This is the face of a toy robot's head, which a child turns 16° each way; it closes against a rear half on a flat vertical seam, at 200,000 a year. Heights count from the torso's neck face and depths forward from the seam. The rear half brings two screw posts, 8.4 mm to each side and 6.2 mm up, whose 4.8 mm sockets reach 0.8 mm past the seam, and two 2.6 mm dowels, 3 mm long, 9.6 mm to each side and 40.1 mm up. The two halves grip a neck hub with a neck 9 mm across its flats and a head 15.6 mm long from 2.25 to 4.25 mm up, hold 19.6 mm ear discs centred 18.4 mm up on seats 18.2 mm to each side, and the face carries a visor about 30 by 20 mm from 7.9 mm up and a lamp mask screwed on at 5 and 31.4 mm up, 17.1 mm deep. A third rear post, 13.6 mm up on the centre line, meets a post of that mask, and its screw holds the upper face shut. A chin insert 8 mm wide and 6.3 mm high, from 4 mm below the neck face, is glued on a seat 28.6 mm deep. The torso's top falls away by about 7.5 mm at 27 mm depth.

Every boss, seat and opening of this face can be drawn from front to back, so I mould it in ABS in a plain two-plate mould that opens along that direction. The wall is 1.8 mm.

At the seam, two 4.6 mm bosses enter the rear posts' sockets and so line up the lower edge; two sockets of 2.7 mm take the dowels at the crown, where no screw shows. Gussets tie the lower bosses to the floor. Two further bosses end 17.1 mm deep and take the mask's screws and, through the mask, the pull of the third rear screw.

For the hub I leave half a notch and two cheeks along the flats. The cheeks take the turning torque sideways, so it doesn't wedge the seam open. Half-round seats at the sides let each ear disc bridge the seam.

The window widens outward by 0.7° a side, so it releases with the outer mould half. The underside slopes down to a chin 5.1 mm below the neck face, which still clears the torso as the head turns.

The model, in CadQuery:

```python
"""Head front. X runs to the robot's left, Y up from the ground, with the torso's neck face at 216.4, and Z forward from the seam."""

import math
import cadquery as cq

WALL = 1.8
DRAFT = 1.5
CORE_DRAFT = 0.7
REACH = 60  # further than any shell is deep
PILOT_D = 1.8
PILOT_DEPTH = 7.5
SHORT_PILOT = 6.2
BOSS_D = 4.6
SEAT_T = 1.6
SPIGOT = 0.8
NECK_Z = 216.4
HUB_GRIP, HUB_HEAD = 2.25, (15.6, 2)  # the wall that closes on a hub's neck, and the T-head behind it
NECK_KEY = (9, 10.4)
HEAD_ROWS = [(208, 9.5, 25.5, 7), (212, 12.5, 27, 10), (216.6, 15.5, 28.2, 13.5), (222, 18, 29, 17), (228, 19.6, 29.5, 21), (236, 20.2, 29.8, 23.3), (244, 20.2, 28.8, 23.3),
             (250, 18.9, 25.8, 21.5), (255, 16.4, 21, 18), (259, 12.6, 14.8, 13.3), (262, 7.6, 8, 7.6), (263.3, 3.2, 3.2, 3.2)]  # height, half width, front, back
HEAD_SHAPE = [(0, 0.42, 0.5), (0.1, 0.8, 0.5), (0.35, 1, 0.5)]
HEAD_FLOOR, CHIN_Z = NECK_Z + 0.15, 211.3
VISOR = [(-15.2, 244.4, 0.6), (-13.3, 226.8, 1.5), (-6, 224.3, 20), (6, 224.3, 20), (13.3, 226.8, 1.5), (15.2, 244.4, 0.6), (0, 243, 90)]
VISOR_PARTING = 20.8
CREST = [(4, 270), (4.4, 255.5), (9, 252.8, 1), (11, 258), (11, 270)]
BROW = [(0, 248.6), (2.6, 248.6), (4.6, 252.6), (7, 253.4), (6.4, 257.5), (3.2, 257.5), (2.4, 255.6), (0, 255.6)]
JAW = [(0, 209), (9, 209), (12.5, 215, 4), (15.5, 222.5), (13.5, 223.8), (6, 222.5), (0, 222.5)]
CHEEKS = [(251, -0.6), (250.3, 5, 12), (246.5, 14, 10), (240, 18.5, 6), (226, 18.5, 4), (214, 12), (214, -0.6)]  # side view (height, depth)
MOUTH, CHIN_BLOCK = (-4.8, 221.3, 4.8, 223.6, 0.5), [(0, 209), (6.3, 209), (4.8, 220.6), (0, 220.6)]
CHIN = [(0, 212.4), (3.4, 212.4), (4, 213.8), (2.4, 218.7), (0, 218.7)]
CHIN_SEAT = 28.6
EAR_Z = 234.8
EAR_D = 19.6
EAR_SEAT = 18.2
HEAD_SCREWS = [(8.4, 222.6), (-8.4, 222.6)]
CROWN_DOWELS, DOWEL_D, DOWEL_L = [(9.6, 256.5), (-9.6, 256.5)], 2.6, 3
MASK_PARTING = 15.5
MASK_FIXINGS = [(0, 221.4), (0, 247.8)]


def slope(degrees):
    return math.tan(math.radians(degrees))


def flipped(outline):
    return [(-x, *rest) for x, *rest in outline[::-1]]


def both_sides(half):
    """A whole outline from its half on the +X side."""
    return half + [corner for corner in flipped(half) if corner[0]]


def left_and_right(shape):
    """A section's shape from its first half."""
    return shape + [(1 - share, *rest) for share, *rest in shape[::-1]]


def oblong(x0, y0, x1, y1, radius=0):
    return [(x0, y0, radius), (x1, y0, radius), (x1, y1, radius), (x0, y1, radius)]


def contour(outline, z=0, inset=0):
    """The outline as a wire at height z, each side moved in by inset."""
    points = [cq.Vector(x, y, z) for x, y, *_ in outline]
    hand = math.copysign(1, sum(a.cross(b).z for a, b in zip(points, points[1:] + points[:1])))
    ways = [(b - a).normalized() for a, b in zip(points, points[1:] + points[:1])]
    turns = [math.atan2(ways[k - 1].cross(way).z, ways[k - 1].dot(way)) for k, way in enumerate(ways)]
    points = [p + (cq.Vector(-way.y, way.x, 0) + way * math.tan(turn / 2)) * (hand * inset) for p, way, turn in zip(points, ways, turns)]
    sides = [(b - a).Length for a, b in zip(points, points[1:] + points[:1])]
    radii = [max(c[2] - inset * hand * math.copysign(1, turn), 0.25) if c[2:] and c[2] else 0 for c, turn in zip(outline, turns)]
    wants = [r * abs(math.tan(turn / 2)) for r, turn in zip(radii, turns)]
    shares = [min(1, 0.94 * side / (want + after + 1e-9)) for side, want, after in zip(sides, wants, wants[1:] + wants[:1])]
    backs = [want * min(shares[k - 1], shares[k]) for k, want in enumerate(wants)]
    edges = []
    for k, (p, way, back) in enumerate(zip(points, ways, backs)):
        after = (k + 1) % len(points)
        if back:
            edges.append(cq.Edge.makeTangentArc(p - ways[k - 1] * back, ways[k - 1], p + way * back))
        edges.append(cq.Edge.makeLine(p + way * back, points[after] - way * backs[after]))
    return cq.Wire.assembleEdges(edges)


def pad(outline, *levels):
    """A solid that rises through the levels (height, inset) of one outline."""
    return cq.Solid.makeLoft([contour(outline, z, inset) for z, inset in levels], True)


def bar(outline, x0, x1):
    """An outline (y, z) drawn straight along X."""
    plane = cq.Plane.named("YZ", (x0, 0, 0))
    face = cq.Face.makeFromWires(contour(outline).moved(plane.location))
    return cq.Solid.extrudeLinear(face, cq.Vector(x1 - x0, 0, 0))


def prism(outline, z0, z1, draft=DRAFT, true_at=None, grow=0):
    """The outline from z0 to z1, narrowing upward by the draft (widening, if that is negative)."""
    true_at = z0 if true_at is None else true_at
    return pad(outline, *[(z, (z - true_at) * slope(draft) - grow) for z in (z0, z1)])


def turned(profile):
    """A solid of revolution about Z through the profile (radius, height), closed along its axis."""
    corners = [(0, profile[0][1]), *profile, (0, profile[-1][1])]
    return (
        cq.Workplane("XZ")
        .polyline(corners)
        .close()
        .revolve(360, (0, 0, 0), (0, 1, 0))
        .rotate((0, 0, 0), (0, 0, 1), 37)
        .val()
    )


def peg(at, d, z0, z1, draft=CORE_DRAFT):
    """A round of diameter d at z0 that narrows upward by the draft."""
    return turned([(d / 2, z0), (d / 2 - (z1 - z0) * slope(draft), z1)]).translate(cq.Vector(*at, 0))


def blend(rows, count):
    """Rows at even steps on curves that pass through the given ones and never overshoot them."""
    steps = [math.hypot(b[0] - a[0], max(abs(v - u) for u, v in zip(a[1:], b[1:]))) for a, b in zip(rows, rows[1:])]
    rates = [[(v - u) / h for u, v in zip(a, b)] for a, b, h in zip(rows, rows[1:], steps)]
    leans = [rates[0], *([2 * p * q / (p + q) if p * q > 0 else 0 for p, q in zip(a, b)] for a, b in zip(rates, rates[1:])), rates[-1]]
    runs, out = [0], []
    for step in steps:
        runs.append(runs[-1] + step)
    for i in range(count):
        s = i * runs[-1] / (count - 1)
        k = min(sum(run <= s for run in runs) - 1, len(steps) - 1)
        t, h = (s - runs[k]) / steps[k], steps[k]
        out.append([(1 + 2 * t) * (1 - t) ** 2 * a + t * (1 - t) ** 2 * h * p + t * t * (3 - 2 * t) * b + t * t * (t - 1) * h * q
                    for a, b, p, q in zip(rows[k], rows[k + 1], leans[k], leans[k + 1])])
    return out


def sunk(rows, inset):
    """The rows of the surface that lies inset under the given one (over it, if negative)."""
    fine = blend(rows, 61)
    first, last, out = rows[0][0] + inset, rows[-1][0] - inset, []
    for a, row, b in zip(fine[:1] + fine, fine, fine[1:] + fine[-1:]):
        steep = [min(math.hypot(1, (b[i] - a[i]) / (b[0] - a[0])), 3) for i in (1, 2, 3)]
        out.append([row[0], row[1] + inset * steep[0], row[2] - inset * steep[1], row[3] - inset * steep[2]])
    kept = [row for row in out[::3] if first + 0.05 < row[0] < last - 0.05]
    for place in (first, last):
        k = min(max(sum(row[0] <= place for row in out), 1), len(out) - 1)
        share = min(max((place - out[k - 1][0]) / (out[k][0] - out[k - 1][0]), 0), 1)
        kept.append([place, *(u + (v - u) * share for u, v in zip(out[k - 1][1:], out[k][1:]))])
    return sorted(kept)


def soft_curve(poles):
    """The even quadratic curve that the poles steer, from the first pole to the last."""
    start = poles[0]
    poles = [pole - start for pole in poles]
    joints = [poles[0], *((a + b) * 0.5 for a, b in zip(poles[1:-2], poles[2:-1])), poles[-1]]
    arcs = [cq.Edge.makeBezier([a, pole, b]) for a, pole, b in zip(joints, poles[1:-1], joints[1:])]
    return cq.Wire.assembleEdges(arcs).clean().translate(start).Edges()


def limb(rows, shape, inset=0, below=1.0, count=12):
    """Half of a sculpted body, lofted through its rows along Y, with draft on its sides and ends. It reaches a little below the parting."""
    rows, wires = blend(sunk(rows, inset) if inset else rows, count), []
    below += 0.5 * inset + 0.3 * abs(inset)
    for k, (place, u0, u1, high) in enumerate(rows):
        def spot(share, z):
            u = u0 + (u1 - u0) * share + (1 - 2 * share) * z * slope(DRAFT)
            t = place + (1 - 2 * k / (count - 1)) * z * slope(DRAFT)
            return cq.Vector(u, t, z)
        corners = [spot(0, -below), *(spot(share, high * rise) for share, rise, _ in shape), spot(1, -below)]
        poles = [corners[0]]
        for before, corner, after, (_, _, soft) in zip(corners, corners[1:], corners[2:], shape):
            poles += [corner] if soft >= 0.5 else [corner + (before - corner) * soft, corner, corner + (after - corner) * soft]
        poles.append(corners[-1])
        wires.append(cq.Wire.assembleEdges([*soft_curve(poles), cq.Edge.makeLine(corners[-1], corners[0])]))
    return cq.Solid.makeLoft(wires)


def under_parting(z=0):
    return cq.Solid.makeBox(600, 700, 80, cq.Vector(-300, -300, z - 80))


def relief(outlines, surface, z0=-0.7, z1=40):
    """Panels that stand on a shell up to the given surface."""
    return [prism(outline, z0, z1, CORE_DRAFT, z1 / 2).intersect(surface) for outline in outlines]


def bore(at, d, z, depth):
    """A drafted hole with a lead-in that goes up from height z."""
    return turned([(d / 2 + 0.35, z - 0.1), (d / 2, z + 0.25), (d / 2 - depth * slope(0.55), z + depth)]).translate(cq.Vector(*at, 0))


def boss(at, z, depth=PILOT_DEPTH):
    """A screw boss that hangs from a shell down to height z, with its pilot hole; left standing in the inside."""
    return peg(at, BOSS_D, z, REACH, -0.55).cut(bore(at, PILOT_D, z, depth))


def socket(at, d, z, depth):
    """A boss down to height z with a bore for a shaft or peg; left standing in the inside."""
    return peg(at, d + 3, z, REACH, -CORE_DRAFT).cut(bore(at, d, z, depth))


def rib(x0, y0, x1, y1, z):
    """A rib that hangs from a shell down to height z; left standing in the inside."""
    return prism(oblong(x0, y0, x1, y1), z, REACH / 2 + 3, -0.55)


def whole(half, radius=0.6):
    return [(x, y, radius) for x, y, *_ in both_sides(half) if x]


def hub_cheeks(wide):
    """The pad under the neck hub's T-head and the two cheeks that take its torque, which doesn't wedge the seam open; left standing in the inside."""
    half, reach = wide / 2, HUB_HEAD[0] / 2
    blocks = [(oblong(-half - 1.5, 1, half + 1.5, HUB_GRIP + 0.1), -3), *((oblong(way * (half - 0.2), 1.2, way * (half + 1.7), HUB_GRIP + HUB_HEAD[1]), 1.4) for way in (1, -1))]
    return [prism(outline, z, 32, -0.55, reach).translate(cq.Vector(0, NECK_Z, 0)) for outline, z in blocks]


def hub_notch(wide, neck_d):
    """Half of the hole for the hub's neck, and of the pocket for its T-head."""
    half, reach = wide / 2 + 0.05, HUB_HEAD[0] / 2
    notches = [prism(oblong(-half - 0.03, -1, half + 0.03, HUB_GRIP + 0.5), -1, neck_d / 2 + 0.1, 0.55, neck_d / 2),
               prism(oblong(-half, HUB_GRIP - 0.08, half, HUB_GRIP + HUB_HEAD[1] + 0.3), -0.9, reach + 0.2, 0.55, reach)]
    return [notch.translate(cq.Vector(0, NECK_Z, 0)) for notch in notches]


def head_skin(inset=0):
    rows = [(place, -half, half, front) for place, half, front, _ in HEAD_ROWS]
    return limb(rows, left_and_right(HEAD_SHAPE), inset, count=22)


def ear_seat(hand):
    r = EAR_D / 2 + 0.1
    plane = cq.Plane((0, EAR_Z, 0), (0, 0, hand), (hand, 0, 0))
    return turned([(r - 1.8, 10), (r - 1.8, EAR_SEAT - 0.4), (r, EAR_SEAT), (r, 25)]).moved(plane.location)


def head_inside():
    """The room with its floor, the ears' seats and the cheeks for the neck's hub."""
    room = head_skin(WALL).cut(
        rib(-22, HEAD_FLOOR + 0.05, 22, NECK_Z + HUB_GRIP - 0.12, -3),
        *[prism(oblong(hand * (EAR_SEAT - 1.5), EAR_Z - 11, hand * 24, EAR_Z + 11), -3, 28, -CORE_DRAFT) for hand in (1, -1)],
        *hub_cheeks(NECK_KEY[0]),
    )
    return room.fuse(under_parting()).fuse(ear_seat(1), ear_seat(-1), *hub_notch(*NECK_KEY))


def head_front_outside():
    """The skull with the raised cheeks round its ears, its crest, brow, jaw and chin, and the seats for the visor and the chin."""
    raised = head_skin(-0.6)
    outside = head_skin().fuse(*[bar(CHEEKS, hand * 12, hand * 24).intersect(raised) for hand in (1, -1)])
    outside = outside.fuse(*relief([CREST, flipped(CREST)], head_skin(-1)))
    outside = outside.fuse(*relief([whole(BROW)], head_skin(-1.6), 8))
    frame = prism(VISOR, 8, 40, CORE_DRAFT, 24, grow=1.1).fuse(prism(whole(JAW), 9, 40, CORE_DRAFT, 24))
    outside = outside.fuse(frame.intersect(raised))
    outside = outside.fuse(pad(oblong(*MOUTH), (26, 0), (30, 0.1), (30.6, 0.6)))
    outside = outside.fuse(pad(whole(CHIN_BLOCK), (22, -1.2), (28.8, 0), (29.8, 0.7)))
    outside = outside.cut(prism(whole(CHIN), CHIN_SEAT, 32, -DRAFT, grow=0.08))
    return outside.cut(prism(VISOR, VISOR_PARTING - 5, 35, -CORE_DRAFT, 24, grow=0.1))


def head_front_inside():
    """The room with the chin's opening, less the bosses, ribs and sockets that stand in it."""
    inside = head_inside().fuse(
        bar([(HEAD_FLOOR, -1), (HEAD_FLOOR - 0.1, 7), (CHIN_Z, 27), (CHIN_Z - 0.3, 33), (200, 33), (200, -1)], -24, 24)
    )
    inside = inside.cut(*[boss(at, 0) for at in HEAD_SCREWS])
    inside = inside.cut(*[rib(0.7 * x, NECK_Z + 1, 1.17 * x, z - 1.5, SPIGOT + 0.3) for x, z in HEAD_SCREWS])
    inside = inside.cut(*[boss(at, MASK_PARTING + SEAT_T, SHORT_PILOT) for at in MASK_FIXINGS])
    inside = inside.cut(rib(-1.5, NECK_Z + 1, 1.5, MASK_FIXINGS[0][1] - 1.6, MASK_PARTING + SEAT_T + 0.3))
    return inside.cut(*[socket(at, DOWEL_D + 0.1, 0.05, DOWEL_L + 0.3) for at in CROWN_DOWELS])


piece = head_front_outside().cut(head_front_inside()).clean()

result = cq.Workplane(obj=piece)
```
